- Six tension springs balance a heavy cooker lid. This part holds their upper hooks and swings with the lid.
- Datum: the middle of the hinge, x along the hinge.
- Springs hook on at x = ±26, ±71 and ±102 mm. Each pulls 455 N with the lid shut and 164 N with it open, and its 4 mm wire hook turns on the part at every opening.
- Two upright lid plates, 6.35 mm thick, carry it at x = ±139.4. Their holes are cut to suit.
- A sheet cover, 2.3 mm thick, lies flat against both plates' outer faces, and an M8 x 20 screw at each end holds it to this part.
- As the lid reaches full opening, the part lands on two fixed plate edges at x = ±130, with about 130 N on each.
- Rain reaches it. Yearly need: 2,000.

A plain round bar suits hooks that must turn. Each lid plate carries 3 x 455 = 1,365 N. The moment at the middle is 1,365 x 139.4 − 455 x (26 + 71 + 102) = 99,700 Nmm. A 16 mm bar has a section modulus of 402 mm³, so it sees 248 MPa.

Mild steel would yield at that. I choose 42CrMo4 in quenched and tempered bar: it has ample strength, and its harder surface resists the hooks' wear and the landing on the plate edges.

The bar is 285 mm long, flush with the plates' outer faces, so the cover lies flat and also keeps the bar from sliding out. Both ends are tapped M8, 20 mm deep, with the tapping drill run 5 mm further. The cover's screws carry none of the springs' pull. Sawing, drilling, tapping and powder coat are all the making it needs. The hooks and the plate edges will wear through the coat, and rain would then rust the bare steel, so these places are greased at assembly and again each season.

The part in CadQuery (millimetres):

```python
"""Upper spring bar. It lies in both cheeks; the screws in its ends hold only the cover."""

import cadquery as cq

cheek_t = 6.35
pivot_l = 10
thrust_t = 2
lower_cheek_x = 127
upper_cheek_x = lower_cheek_x + (cheek_t + thrust_t + pivot_l) / 2
bar_d = 16
bar_tap = 20
upper_bar_l = 2 * (upper_cheek_x + cheek_t)

bar = cq.Workplane("YZ").cylinder(upper_bar_l, bar_d / 2)
for end in (">X", "<X"):
    bar = bar.faces(end).workplane().cboreHole(2 * 3.4, 2 * 4, bar_tap, bar_tap + 5)

result = bar
```
